Near a robot's hand, small joint drives turn the links with up to 36 N m, and this part passes that torque from reducer to link; 30 are needed a year. The reducer's output has a 45 mm recess, 2 deep, and eight M3 threads on a 51 mm circle, the first at 0 degrees. The link slides over with a 70 mm bore, 11 mm deep, and has four radial M4 screws 7 mm from the reducer's face at 60, 150, 210 and 300 degrees. On the axis sit a 17 x 26 x 5 mm bearing, from 1.5 mm inside the reducer's face to 3.5 mm outside it, with a wave washer 1.2 mm high before it, and a wire tube 13 mm outside and 12 inside that turns with the link.

With 36 N m, friction is enough. Each radial screw has to hold 36 / (4 × 0.035) = 257 N, which at a friction of 0.15 asks for 1.7 kN of clamping, well within an M4. So I leave out dowels and the reaming in pairs that they need, and any flange fits any link.

The part is a disc of 6061, 69.96 mm across and 11 thick. Seat, pilot and bearing bore are turned in one chucking, so the link runs true to the reducer.

The M3 heads are sunk 4 mm. The radial threads stand 15 degrees from the nearest of them and pass with about 1.9 mm of metal between.

In the middle the bearing slides in a 26.02 mm bore, and the tube is bonded in a 13.05 mm bore against a 1 mm lip. A lightening pocket would save only about 12 g, so the face stays plain.

The model, in FreeCAD:

```python
"""Wrist output flange."""

import math
import FreeCAD as App
import Part
from FreeCAD import Vector

SEAT = 70
SPLINE_CIRCLE = 51
TEETH = 43
M = 3
SPLINE_SCREWS = 8
FLANGE_T = 11
TUBE_D = 13
TUBE_BORE = 12
TUBE_STOP = 1
NOSE_BEARING = (17, 26, 5)
WASHER_GAP = 1.2  # the wave washer is 2 high when free and 0.25 when flat
GENERATOR_FACE = -1.5
SEAT_SCREWS = (60, 150, 210, 300)
FLANGE_SCREW_Z = 7
FIT = 0.04
SLIDING = 0.02
GLUE = 0.05
PITCH = {4: 0.7}
CLEARANCE = {3: 3.4}
DOWN = Vector(0, 0, -1)


def polar(r, angle, z=0):
    a = math.radians(angle)
    return Vector(r * math.cos(a), r * math.sin(a), z)


def broken(profile, edge=0.4):
    """A counterclockwise half section (r, z) with every square outside corner chamfered."""
    corners = [Vector(r, z, 0) for r, z in profile]
    points = []
    for before, p, after in zip(corners[-1:] + corners[:-1], corners, corners[1:] + corners[:1]):
        a, b = before - p, after - p
        size = min(edge, 0.4 * a.Length, 0.4 * b.Length)
        if b.cross(a).z > 0 and size > 0.15:
            points += [p + a * (size / a.Length), p + b * (size / b.Length)]
        else:
            points.append(p)
    return [(p.x, p.y) for p in points]


def turn(profile):
    """Revolves a half section (r, z) about z."""
    points = [Vector(r, 0, z) for r, z in profile]
    face = Part.Face(Part.makePolygon(points + points[:1]))
    return face.revolve(Vector(0, 0, 0), Vector(0, 0, 1), 360)


def drill(at, along, side):
    """A tool for a hole that starts at a point and runs along a direction; side is its half section (r, depth)."""
    tool = turn(side)
    tool.Placement = App.Placement(at, App.Rotation(Vector(0, 0, 1), along))
    return tool


def flange_bore():
    """From the front: the wire tube stops on a lip, and the nose bearing slides against the wave washer."""
    bearing = (NOSE_BEARING[1] + SLIDING) / 2
    floor = GENERATOR_FACE + NOSE_BEARING[2] + WASHER_GAP
    tube = (TUBE_D + GLUE) / 2
    return [(TUBE_BORE / 2, FLANGE_T), (TUBE_BORE / 2, FLANGE_T - TUBE_STOP),
            (tube, FLANGE_T - TUBE_STOP), (tube, floor),
            (bearing, floor), (bearing, GENERATOR_FACE)]


def spline_holes():
    """Clearance holes with a counterbore."""
    r, head, seat = CLEARANCE[M] / 2, M, M + 1
    end = FLANGE_T + 0.6
    side = [(0, -1), (head, -1), (head, seat), (r, seat), (r, end), (0, end)]
    return [drill(polar(SPLINE_CIRCLE / 2, 360 * k / SPLINE_SCREWS, FLANGE_T), DOWN, side)
            for k in range(SPLINE_SCREWS)]


def radial_holes(d=4, depth=8.8):
    """Threads toward the axis. A blind thread ends in its core hole."""
    r, core, deep = d / 2, (d - PITCH[d]) / 2, depth + 2 * PITCH[d]
    side = [(0, -1), (r, -1), (r, depth), (core, depth), (core, deep), (0, deep + 0.36 * core)]
    return [drill(polar(SEAT / 2, a, FLANGE_SCREW_Z), polar(-1, a), side) for a in SEAT_SCREWS]


def output_flange():
    seat, pilot = (SEAT - FIT) / 2, (TEETH + 2 - FIT) / 2
    profile = [(pilot, GENERATOR_FACE), (pilot, 0), (seat, 0), (seat, FLANGE_T), *flange_bore()]
    flange = turn(broken(profile))
    return flange.cut(spline_holes() + radial_holes())


result = output_flange()
Part.show(result)
```
